Needed: 3,440,000 a year, for 20,000 servo motors. Stacked about 60 mm long, these sheets form the stator core, which carries the flux and the coils.

- Rotor on the same axis: eight poles, 44 mm across the magnets, 45 mm across two retaining sleeves. At 3000 rpm the flux alternates at 200 Hz.
- Twelve coils, one round each tooth, of 54 turns of 0.63 mm wire. They are wound in place by a needle that needs a lane 1.7 mm wide. Slot insulation is 0.5 mm thick.
- Housing: aluminium, bore 75 mm. The stack must hold 7.17 N m in it.
- A 3 mm dowel enters radially from the housing to 36.1 mm from the axis, in line with a tooth, for when the housing is hot.
- The stack has to be handled as one block before winding.

Losses at 200 Hz call for thin, insulated sheet. I use M270-35A, 0.35 mm thick, bought annealed and coated, and punch it in a progressive die.

The bore is 46 mm: 1 mm of gap to the magnets and 0.5 mm to the sleeves. The outside is 75.09 mm, so the stack shrinks into the 75 mm bore with 0.09 mm of interference.

Teeth are 6 mm wide. The rim behind the middle of a slot is 3.5 mm, because each side of it carries about half a tooth's flux. Each slot has about 90 mm² for 108 wires, or 34 mm² of copper, which leaves room for insulation and the needle. The slot's mouth is 2.4 mm wide, so the needle passes and the tooth tips still cover most of the bore.

Four weld grooves and the 3.2 mm dowel notch lie behind teeth, where the rim is deepest.

The model, in FreeCAD:

```python
"""Lamination."""

import FreeCAD as App
import Part
from FreeCAD import Vector
from math import cos, radians, sin, tan

FRAME = 80
SLOTS = 12
SHEET_T = 0.35
STATOR_D = 75.09
STATOR_BORE = 46
DOWEL_D = 3
DOWEL_R = 36.1
DOWEL_TOOTH = 270
TOOTH_W, SLOT_NECK, SLOT_TOP, SLOT_FLOOR, SLOT_OPEN, SLOT_R = 6, 24, 25, 34, 2.4, 1
SEAMS, SEAM_D = 4, 2.4  # weld grooves
HALF_SLOT = 180 / SLOTS
ORIGIN, AXIS = Vector(0, 0, 0), Vector(0, 0, 1)


def polar(r, angle):
    return Vector(r * cos(radians(angle)), r * sin(radians(angle)), 0)


def ring_of(r, count, start=0):
    return [polar(r, start + k * 360 / count) for k in range(count)]


SEAM_PLACES = ring_of(STATOR_D / 2, SEAMS, 30)


def corner(before, at, after):
    """The corner's point, or start, middle and end of the arc that rounds it."""
    p = Vector(at[0], at[1], 0)
    if len(at) == 2:
        return [p]
    a, b = ((Vector(q[0], q[1], 0) - p).normalize() for q in (before, after))
    half = a.getAngle(b) / 2
    return [p + a * (at[2] / tan(half)), p + (a + b).normalize() * (at[2] / sin(half) - at[2]), p + b * (at[2] / tan(half))]


def outline(points):
    """A polygon; a third number rounds that corner."""
    corners = [corner(points[k - 1], p, points[(k + 1) % len(points)]) for k, p in enumerate(points)]
    edges = []
    for here, ahead in zip(corners, corners[1:] + corners[:1]):
        if len(here) == 3:
            edges.append(Part.Arc(*here).toShape())
        edges.append(Part.LineSegment(here[-1], ahead[0]).toShape())
    return Part.Face(Part.Wire(edges))


def discs(places, d):
    return [Part.makeCylinder(d / 2, SHEET_T, place) for place in places]


def slot_half(u, inset=0):
    """Half a slot's width, u from the axis."""
    return u * tan(radians(HALF_SLOT)) - (TOOTH_W / 2 + inset) / cos(radians(HALF_SLOT))


def slot_corners():
    side = [(STATOR_BORE / 2 - 1, SLOT_OPEN / 2), (SLOT_NECK, SLOT_OPEN / 2, 0.3), (SLOT_TOP, slot_half(SLOT_TOP), 0.3), (SLOT_FLOOR, slot_half(SLOT_FLOOR), SLOT_R)]
    return [(u, -v, *r) for u, v, *r in side] + side[::-1]


def stator(d, bore):
    """A tooth lies along +x."""
    # the cylinders' seam lines fall in the dowel notch and in a slot
    disc = Part.makeCylinder(d / 2, SHEET_T).rotated(ORIGIN, AXIS, DOWEL_TOOTH)
    hole = Part.makeCylinder(bore / 2, SHEET_T).rotated(ORIGIN, AXIS, HALF_SLOT)
    slot = outline(slot_corners()).extrude(Vector(0, 0, SHEET_T))
    slots = [slot.rotated(ORIGIN, AXIS, HALF_SLOT + k * 360 / SLOTS) for k in range(SLOTS)]
    return disc.cut(hole).cut(slots)


def dowel_notch():
    floor, half = DOWEL_R - 0.2, DOWEL_D / 2 + 0.1
    return [(floor, -half, 0.3), (FRAME / 2 - 1, -half, 0.3), (FRAME / 2 - 1, half, 0.3), (floor, half, 0.3)]


notch = outline(dowel_notch()).extrude(Vector(0, 0, SHEET_T)).rotated(ORIGIN, AXIS, DOWEL_TOOTH)

result = stator(STATOR_D, STATOR_BORE).cut(discs(SEAM_PLACES, SEAM_D)).cut(notch).removeSplitter()
Part.show(result)
```
